This part joins a 15 kg satellite to its launcher and must pass 3.5 kN along its axis, or as much sideways at the satellite's centre of mass, in vacuum from -20 to +50 °C. Taking the launcher's face as datum, twelve M6 bolts with 10 mm heads stand on a 203.2 mm circle; the satellite's ribbed underside lies 44 mm above, its 2.5 mm ribs and 13 mm lands ending in one plane, with twelve M5 threads in such lands on a 166 mm circle, turned 15 degrees from the bolts. A Sun sensor hangs from that underside, reaches 64 mm from the axis and must look out past the launcher's face once the craft is free; two parts are needed a year.

The two bolt circles differ by 37 mm, so the part is a short tube with one flange outward and one inward. It is turned from 7075-T6, then drilled; the stresses are far below what this alloy can take.

The tube runs from 91 to 95 mm radius. Its 4 mm wall has 2,340 mm² of section, so 3.5 kN gives 1.5 MPa. Sideways, with the centre of mass taken 200 mm above the launcher's face, 3.5 kN bends the tube's foot with 700 N m, or about 7 MPa. The chamfer at its foot ends at 96 mm, which leaves 0.6 mm beside a 10 mm bolt head at 101.6 mm.

The lower flange is 230 mm across and 9.5 mm thick. The upper lip is 5 mm thick. Under the axial load, each M5 screw carries 292 N at 8 mm from the wall: 2,330 N mm on a 47 mm strip, or about 12 MPa. The sideways load acts 156 mm above the lip's top, with 546 N m, and pulls the outermost screw with 4 x 546,000 / (12 x 166) = 1,100 N: 8,800 N mm on the same strip, or about 45 MPa, a tenth of the alloy's yield strength.

The lip's opening has a radius of 75 mm, so the sensor passes with 11 mm to spare and sees out through the open middle.

The model, in build123d:

```python
"""Separation ring."""

from math import cos, radians, sin
from build123d import *

CLEAR = {2: 2.4, 2.5: 2.9, 3: 3.4, 4: 4.5, 5: 5.5}
EDGE_BREAK = 0.3
Z_BASE = 44
RING_R, RING_FLANGE, RING_NECK, RING_BORE = 115, 9.5, 95, 91
RING_LIP_R, RING_LIP = 75, 5
LAUNCHER_PCD, LAUNCHER_HOLE, RING_BOLTS = 203.2, 6.6, 12  # 8 inch separation system, 12 bolts
RING_SCREW_R = 83
Z = Vector(0, 0, 1)


def turn(point, angle, about=(0, 0)):
    c, s = cos(radians(angle)), sin(radians(angle))
    return about[0] + c * point[0] - s * point[1], about[1] + s * point[0] + c * point[1]


def circle_of(count, r, first=0):
    return [turn((r, 0), first + k * 360 / count) for k in range(count)]


def level(points, z):
    return [(x, y, z) for x, y in points]


def aim(point, way):
    return Location(Plane(origin=point, z_dir=way))


def outline(*corners):
    """A flat shape through corners (x, y) or (x, y, radius)."""
    if sum(a[0] * b[1] - a[1] * b[0] for a, b in zip(corners, corners[1:] + corners[:1])) < 0:
        corners = corners[::-1]
    with BuildSketch() as shape:
        Polygon(*[c[:2] for c in corners], align=None)
        for c in corners:
            if len(c) == 3:
                fillet(shape.vertices().sort_by_distance((c[0], c[1], 0))[0], c[2])
    return shape.sketch


def turned(profile):
    """A round piece from its half section (r, z)."""
    with BuildPart() as piece:
        with BuildSketch(Plane.XZ):
            add(outline(*profile))
        revolve(axis=Axis.Z)
    return piece.part


def tube(outer, bore, z0, z1):
    return [(bore / 2, z0), (outer / 2, z0), (outer / 2, z1), (bore / 2, z1)]


def bore(profile, way, points):
    cutter = turned(profile)
    add([cutter.moved(aim(p, way)) for p in points], mode=Mode.SUBTRACT)


def drilled(d, depth, way, points):
    """Holes that open toward way, through or with a flat floor."""
    bore(tube(d, 0, -depth, 0), way, points)


RING_OUTSIDE = [(RING_R, 0.5), (RING_R, RING_FLANGE - 0.5), (RING_R - 0.5, RING_FLANGE), (RING_NECK + 1, RING_FLANGE), (RING_NECK, RING_FLANGE + 1),
                (RING_NECK, Z_BASE - 0.5), (RING_NECK - 0.5, Z_BASE)]
RING_INSIDE = [(RING_BORE + 0.5, 0), (RING_BORE, 0.5), (RING_BORE, Z_BASE - RING_LIP - 1), (RING_BORE - 1, Z_BASE - RING_LIP),
               (RING_LIP_R + EDGE_BREAK, Z_BASE - RING_LIP), (RING_LIP_R, Z_BASE - RING_LIP + EDGE_BREAK), (RING_LIP_R, Z_BASE - EDGE_BREAK), (RING_LIP_R + EDGE_BREAK, Z_BASE)]
RING_SCREWS = circle_of(RING_BOLTS, RING_SCREW_R, 180 / RING_BOLTS)

with BuildPart() as piece:
    add(turned([(RING_R - 0.5, 0)] + RING_OUTSIDE + RING_INSIDE[::-1]))
    drilled(LAUNCHER_HOLE, RING_FLANGE, -Z, level(circle_of(RING_BOLTS, LAUNCHER_PCD / 2), 0))
    drilled(CLEAR[5], RING_LIP, Z, level(RING_SCREWS, Z_BASE))

result = piece.part
```
